Millimetres from the floor under the rotor centre; x forward, y left, z up.
- Job: closes the frame of a 35 g toy quadcopter over motors and board, and carries its foam body.
- Lower half: meets at z 16.8; hub 38.6×22.8; arms 3.6 wide to motor cups at (±46,0) and (0,±38). Cups have two side lugs each, eyes 2.1 wide, tops z 18.25. Tooth pairs 2×2.6, 0.8 high, 10.5, 15 and 19.5 from motors. Left wall alone open aft of x −10.5. Screws 1.4×5 rise at ±(15.5,13.4).
- Motors: 6 diameter, tops z 19.8. Propeller stems 2.8 across reach z 20.7.
- Board: 20.2 wide, top z 15.8, must stay down. Switch stem (3,0) and aerial (9.4,−8.1) rise past z 27; the aerial, already bent, then runs across to y 8.1. Pads at (3.2,±6) need seats at z 18.5.
- Cover: four 1.4×5 screws at (±12.7,±9.6), bearing at z 25; peg at (−6,5.7). Foam rests at z 21.6.
- Tools open in one line; 100,000 yearly.

I mould the roof, arms and motor caps as one ABS shell, 1 mm thick over the hub. A cap's bore is 6.1 mm, and its ceiling at z 20 leaves 0.2 mm over the can. The 3.8 mm hole clears the propeller stem by 0.5 mm all round. Two barbs on each cap stand 0.45 mm proud, with sloping undersides that spread the lugs.

The arms are channels with pockets for the lower teeth, so the two halves bend together. A raised shoulder thickens each arm where it meets the hub.

Four ribs reach down to z 15.8 and hold the board. The pad seats are rings with a 2.2 mm hole through the roof. Bosses 3.2 mm across rise to z 25 with 1.1 mm pilots, in which the cover's screws cut their own thread. Large windows lighten the roof and pass switch stem, aerial and peg. A tongue under the left wall stops the shell from going on reversed.

The part in build123d (millimetres):

```python
"""Upper frame."""

from functools import cache
from math import copysign
from build123d import *

LONG_ARM = 46  # nose and tail rotor from the middle
SHORT_ARM = 38  # wing rotors
COVER_SCREWS = (25.4, 19.2)
COVER_SCREW_SEAT = 26
WALL = 1
RIB = 0.95
DRAFT = 1
POD_DRAFT = 0.6
PLAY = 0.15
LEAD_IN = 0.3
SPLIT = 16.8  # where upper and lower frame meet
HUB = (38.6, 22.8)
HUB_R = 2.5
ROOF_TOP = 21.6
ROOF_WINDOWS = [(1, 0, 17, 7.4), (-3.5, 0, 8, 17), (-13, 0, 7.4, 13.6), (9.3, 0, 2.8, 17.6), (14.7, 0, 4.6, 13.6)]  # x, y, length, width
ARM_W = 3.6
ARM_TOP = 19
ARM_CHAMFER = 0.5
CHANNEL_W = ARM_W - 2 * WALL
ARM_KEYS = (10.5, 15, 19.5)  # from the motor: pairs of teeth on the lower half take the shear between the halves and nip the leads
ARM_KEY = (2, 2.6, 0.8)  # length, width over the pair, and height above the split
ARM_KEY_PLAY = 0.03
SHOULDER = (3, 5.5)  # an arm's raised root: its flat and its whole length from the hub
SHOULDER_W = 4.2
SHOULDER_TOP = 21
FRAME_KEY = (-13.8, 5.4, 1.8)  # x, length and depth of a tongue under the upper frame's left wall; turned round, the frame stands on it
POD_D = 8.3
POD_TOP = 21
CAP_EDGE_R = 0.9
CAP_HOLE_D = 3.8
CAP_WINDOW = (2.7, 2, 19.3)  # four in the cap's edge: inner radius, width and sill
BARB_W = 1.8
BARB = 0.45
BARB_TOP = 18.1
SCREW_HOLE_D = 1.6
PILOT_D = 1.1
BOSS_D = 3.2
BOSS_TOP = COVER_SCREW_SEAT - WALL
FRAME_SCREWS = [(15.5, 13.4), (-15.5, -13.4)]
MOTOR_D = 6
CAP_CEILING = POD_TOP - WALL
MOTOR_PLAY = 0.1  # in the cap
BOARD_T = 0.8
BOARD_Z = 15
BOARD = (36.2, 20.2)
BAROMETER_AT = (3.2, 6)
BAROMETER = (2.5, 2, 0.95)
PAD = (4, 4, 2.5)  # free size
PAD_SQUEEZE = 0.3  # of its thickness, over the chip
PAD_SEAT_D = (4.4, 2.2)  # a ring under the roof, open for the barometer to breathe
PADS = [BAROMETER_AT, (BAROMETER_AT[0], -BAROMETER_AT[1])]  # on barometer and controller: they screen the one and hold the board on its rests
ROTORS = {"nose": (LONG_ARM, 0, 180), "right": (0, -SHORT_ARM, 90), "tail": (-LONG_ARM, 0, 0), "left": (0, SHORT_ARM, -90)}  # x, y, heading to the hub
PODS = {name: Location((x, y, 0), (0, 0, heading)) for name, (x, y, heading) in ROTORS.items()}
ARM_REACH = {name: LONG_ARM - HUB[0] / 2 if x else SHORT_ARM - HUB[1] / 2 for name, (x, y, heading) in ROTORS.items()}  # from the motor to the hub's wall
BOARD_TOP = BOARD_Z + BOARD_T
PAD_TOP = BOARD_TOP + BAROMETER[2] + (1 - PAD_SQUEEZE) * PAD[2]
UP = (Align.CENTER, Align.CENTER, Align.MIN)
DOWN = (Align.CENTER, Align.CENTER, Align.MAX)


def level(z):
    return Plane.XY.offset(z)


def corners(size):
    return [(sx * size[0] / 2, sy * size[1] / 2) for sx in (1, -1) for sy in (1, -1)]


def drafted(plan, z0, z1, angle):
    """The plan, true at height z0, drawn to z1; a positive angle narrows it on the way."""
    prisms = []
    for face in plan.faces():
        with BuildPart() as prism:
            extrude(level(z0) * face, amount=z1 - z0, dir=(0, 0, 1))
            draft(prism.faces().filter_by(Plane.XY, reverse=True), level(z0), angle if z1 > z0 else -angle)
        prisms += prism.solids()
    return Part(prisms)


def hub_plan(inset=0):
    with BuildSketch() as plan:
        RectangleRounded(HUB[0] - 2 * inset, HUB[1] - 2 * inset, HUB_R - inset)
    return plan.sketch


def cap_windows():
    inner, width, sill = CAP_WINDOW
    with BuildSketch() as windows:
        with PolarLocations(inner, 4):
            Rectangle(POD_D / 2 - inner + PLAY, width, align=(Align.MIN, Align.CENTER))
    return drafted(windows.sketch, sill, POD_TOP, -DRAFT)


def shoulder(reach, inset=0):
    """The raised root of an upper arm, or with an inset the hollow in it."""
    flat, length = SHOULDER
    end, top = reach + (2 * WALL if inset else WALL / 2), SHOULDER_TOP - inset
    with BuildSketch() as plan:
        Rectangle(2 * LONG_ARM, SHOULDER_W - 2 * inset)
    with BuildPart() as root:
        with BuildSketch(Plane.XZ) as profile:
            Polygon((reach - length + inset, SPLIT), (end, SPLIT), (end, top), (reach - flat + inset / 2, top), (reach - length + inset, ARM_TOP - ARM_CHAMFER - inset / 2), align=None)
            fillet(profile.vertices().sort_by_distance((reach - flat, top, 0))[0], 2 * WALL - inset)
        extrude(amount=SHOULDER_W, both=True)
        add(drafted(plan.sketch, SPLIT, ROOF_TOP, DRAFT), mode=Mode.INTERSECT)
    return root.part


@cache
def upper_arm(reach):
    """An arm with its shoulder and motor cap, about the motor's axis; +X points to the hub."""
    r = POD_D / 2
    with BuildPart() as arm:
        with BuildSketch(level(SPLIT)):
            Circle(r)
        extrude(amount=POD_TOP - SPLIT, taper=POD_DRAFT)
        fillet(arm.faces().sort_by(Axis.Z)[-1].edges(), CAP_EDGE_R)
        add(cap_windows(), mode=Mode.SUBTRACT)
        with BuildSketch(Plane.YZ) as section:
            with Locations((0, SPLIT)):
                Rectangle(ARM_W, ARM_TOP - SPLIT, align=(Align.CENTER, Align.MIN))
            chamfer(section.vertices().group_by(Axis.Y)[-1], ARM_CHAMFER)
        extrude(amount=reach + WALL / 2)
        add(shoulder(reach))
        with BuildSketch(Plane.YZ):  # barbs for the lugs of the cup
            Polygon((r - PLAY, SPLIT), (r + BARB, BARB_TOP - LEAD_IN), (r + BARB, BARB_TOP), (-r - BARB, BARB_TOP), (-r - BARB, BARB_TOP - LEAD_IN), (PLAY - r, SPLIT), align=None)
        extrude(amount=BARB_W / 2, both=True)
        with Locations((0, 0, SPLIT)):
            Cylinder((MOTOR_D + MOTOR_PLAY) / 2, CAP_CEILING - SPLIT, align=UP, mode=Mode.SUBTRACT)
            Cone((MOTOR_D + MOTOR_PLAY) / 2 + PLAY, MOTOR_D / 2, 2 * LEAD_IN, align=UP, mode=Mode.SUBTRACT)
            Cylinder(CAP_HOLE_D / 2, POD_TOP, align=UP, mode=Mode.SUBTRACT)
        with Locations(*[(x, 0, SPLIT) for x in ARM_KEYS]):  # pockets for the teeth of the lower half
            Box(ARM_KEY[0] + ARM_KEY_PLAY, ARM_KEY[1] + ARM_KEY_PLAY, ARM_KEY[2] + PLAY, align=UP, mode=Mode.SUBTRACT)
    return arm.part


def wire_channel(reach, z0, z1):
    """The way of a motor's leads along its arm and through the hub's wall."""
    with BuildPart() as channel:
        with Locations((POD_D / 2 + PLAY, 0, z0)):
            Box(reach - POD_D / 2 + 2 * WALL, CHANNEL_W, z1 - z0, align=(Align.MIN, Align.CENTER, Align.MIN))
    return channel.part


def frame_ears(width, neck):
    """Ears on the hub's sides for the screws between the two frames."""
    with BuildSketch() as ears:
        for x, y in FRAME_SCREWS:
            with Locations((x, y)):
                Circle(width / 2)
            with Locations((x, (y + copysign(HUB[1] / 2 - WALL / 2, y)) / 2)):
                Rectangle(neck, abs(y) - HUB[1] / 2 + WALL / 2)
    return ears.sketch


ceiling = ROOF_TOP - WALL
with BuildPart() as frame:
    with BuildSketch(level(SPLIT)):
        add(hub_plan())
    extrude(amount=ROOF_TOP - SPLIT, taper=DRAFT)
    fillet(frame.faces().sort_by(Axis.Z)[-1].edges(), WALL)
    with BuildSketch(level(SPLIT)):
        add(hub_plan(WALL))
    extrude(amount=ceiling - SPLIT, taper=DRAFT, mode=Mode.SUBTRACT)
    with BuildSketch(level(ceiling)):
        for x, y, length, width in ROOF_WINDOWS:
            with Locations((x, y)):
                RectangleRounded(length, width, HUB_R / 2)
    extrude(amount=WALL, mode=Mode.SUBTRACT)
    with Locations(*[(x, y, ceiling) for x, y in PADS]):
        Cylinder(PAD_SEAT_D[0] / 2, ceiling - PAD_TOP, align=DOWN)
    with Locations(*[(x, y, ROOF_TOP) for x, y in PADS]):
        Hole(PAD_SEAT_D[1] / 2)
    with BuildSketch(level(SPLIT)):  # key
        with Locations((FRAME_KEY[0], (HUB[1] - WALL) / 2)):
            Rectangle(FRAME_KEY[1], WALL)
    extrude(amount=-FRAME_KEY[2], taper=3 * DRAFT)
    with BuildSketch(level(SPLIT)):
        add(frame_ears(BOSS_D + PLAY, 2 * RIB))
    extrude(amount=ROOF_TOP - SPLIT, taper=DRAFT)
    with Locations(*[(x, y, SPLIT) for x, y in FRAME_SCREWS]):
        Cylinder(PILOT_D / 2, ROOF_TOP, align=UP, mode=Mode.SUBTRACT)
        Cone(SCREW_HOLE_D / 2, PILOT_D / 2, LEAD_IN, align=UP, mode=Mode.SUBTRACT)
    with BuildSketch(level(ceiling)):  # bosses for the cover's screws
        with Locations(*corners(COVER_SCREWS)):
            Circle(BOSS_D / 2)
    extrude(amount=BOSS_TOP - ceiling, taper=DRAFT)
    with Locations(*[(x, y, BOSS_TOP) for x, y in corners(COVER_SCREWS)]):
        CounterSinkHole(PILOT_D / 2, SCREW_HOLE_D / 2, BOSS_TOP - ceiling + PLAY)
    for x, y in corners((COVER_SCREWS[0] - 2 * BOSS_D, BOARD[1])):  # ribs that hold the board down and centre the two frames
        inner, side = abs(y) - WALL, copysign(1, y)
        with BuildPart(mode=Mode.PRIVATE) as rib:
            with BuildSketch(Plane.YZ.offset(x)):
                Polygon(*[(side * u, z) for u, z in ((inner, BOARD_TOP), (abs(y), BOARD_TOP), (HUB[1] / 2 - WALL - PLAY / 3, SPLIT), (HUB[1] / 2 - WALL / 2, SPLIT),
                                                    (HUB[1] / 2 - WALL / 2, ceiling), (inner - PLAY, ceiling))], align=None)
            extrude(amount=RIB, both=True)
            with BuildSketch(mode=Mode.PRIVATE) as foot_print:
                with Locations((x, y)):
                    Rectangle(RIB, BOSS_D)
            add(drafted(foot_print.sketch, BOARD_TOP, ceiling, -POD_DRAFT), mode=Mode.INTERSECT)
        add(rib.part)
    add([pod * upper_arm(ARM_REACH[name]) for name, pod in PODS.items()])
    add([pod * wire_channel(ARM_REACH[name], SPLIT, ARM_TOP - WALL) for name, pod in PODS.items()], mode=Mode.SUBTRACT)
    add([pod * shoulder(ARM_REACH[name], WALL) for name, pod in PODS.items()], mode=Mode.SUBTRACT)

result = frame.part
```
